A quadcopter hangs inside a ball cage by a flat ring, and I'd like that ring made of four equal pieces under one stock number; 6,000 a year.

The datum is the ring's axis. The craft's arms end on top of the ring every 90°, over the joints between pieces. Each arm end is 26 mm wide and has M3 bolts at radius 183, 2.5° to either side of the joint. Five cage clips, 25 mm long, sit every 72°, the first 27° from a joint. Each has its own M3 pair at radius 183, also 2.5° to either side. The clips take a ring 3.5 mm thick with its edge at radius 188. The cage begins at radius 189.

In a crash a clip may pull with 105 N along the axis, midway between two arms. The craft has hardly any weight to spare, and single pieces will be replaced in the field.

Arms every 90° and clips every 72° share a step of 18°. I therefore give each quarter five pairs of holes, at 0°, ±18° and ±36° from its middle, and one hole at each end for the arm. Any piece then fits any place; most pairs stay empty.

It is routed from 3.5 mm carbon and epoxy sheet. Quarters nest far better than a 376 mm ring.

The plain ring is 9.5 mm wide. At the holes it widens inward to 12.5 mm, which gives back nearly all of the 3.2 mm that a hole removes.

Treated as a straight beam of 259 mm between arm ends, the 105 N gives 105 × 259 / 4 = 6,800 N·mm with free ends. The curve adds twist: with ends that can't roll but are free to bend, the middle takes 105 × 183 / 2 = 9,600 N·mm. Over 9.3 × 3.5² / 6 = 19 mm³ that is 505 MPa, and the sheet is sure to bear only 450 MPa, or 8,550 N·mm. The arm ends must therefore hold the piece against bending too, with at least (9,600 − 8,550) × cos 45° = 740 N·mm. The load lies 183 × (1 − cos 45°) = 54 mm outside the line between the ends, so bending and roll together ask 105 × 54 / 2 / cos 45° = 4,000 N·mm of each end. The arm's edge and the ring's rim both lie 5 mm beyond the bolt, so an M3 takes up to about 4,000 / 5 = 800 N. It bears that: even in mild steel it yields only at 5 mm² × 240 MPa = 1,200 N. With a loose arm bolt the piece may break, so these bolts must be kept tight. The ends stop 0.1 mm short of the joint.

CAD program (CadQuery, mm):

```python
"""Ring segment."""

from math import cos, degrees, radians, sin
import cadquery as cq

BOLT_HOLE = 3.2  # M3 clearance
RING_R, RING_T, RING_W, RING_PAD_W = 188, 3.5, 9.5, 12.5
RING_GAP, RING_BLEND = 0.2, 3
RING_BOLT_R, RING_BOLT_ANGLE = 183, 2.5  # each pair of bolts lies this far to either side
RING_SEATS = (-36, -18, 0, 18, 36)  # four equal segments suit five clips
RING_PADS = ((-45, -31), (-23.5, -12.5), (-5, 5), (12.5, 23.5), (31, 45))


def polar(r, angle):
    return r * cos(radians(angle)), r * sin(radians(angle))


def ring_holes():
    angles = [seat + side * RING_BOLT_ANGLE for seat in RING_SEATS for side in (-1, 1)]
    return [polar(RING_BOLT_R, a) for a in (-45 + RING_BOLT_ANGLE, *angles, 45 - RING_BOLT_ANGLE)]


def line_and_arc(plan, r, start, end):
    """Draw a line to the start of an arc about the origin, then the arc."""
    return plan.lineTo(*polar(r, start)).threePointArc(polar(r, (start + end) / 2), polar(r, end))


half = 45 - degrees(RING_GAP / 2 / RING_R)
ramp = 1.2  # degrees over which the ring widens into a pad

plan = cq.Workplane("XY").moveTo(*polar(RING_R, -half))
before = -half
for start, end in RING_PADS:
    start, end = max(start, -half), min(end, half)
    if start > -half:
        plan = line_and_arc(plan, RING_R - RING_W, before + ramp, start - ramp)
    plan = line_and_arc(plan, RING_R - RING_PAD_W, start, end)
    before = end
plan = line_and_arc(plan, RING_R, half, -half).close()

segment = (
    plan.extrude(RING_T)
    .edges("|Z")
    .filter(lambda e: abs(e.Center().y) < e.Center().x - 1)
    .fillet(RING_BLEND)
    .faces(">Z")
    .workplane(origin=(0, 0, 0))
    .pushPoints(ring_holes())
    .hole(BOLT_HOLE)
)

result = segment
```
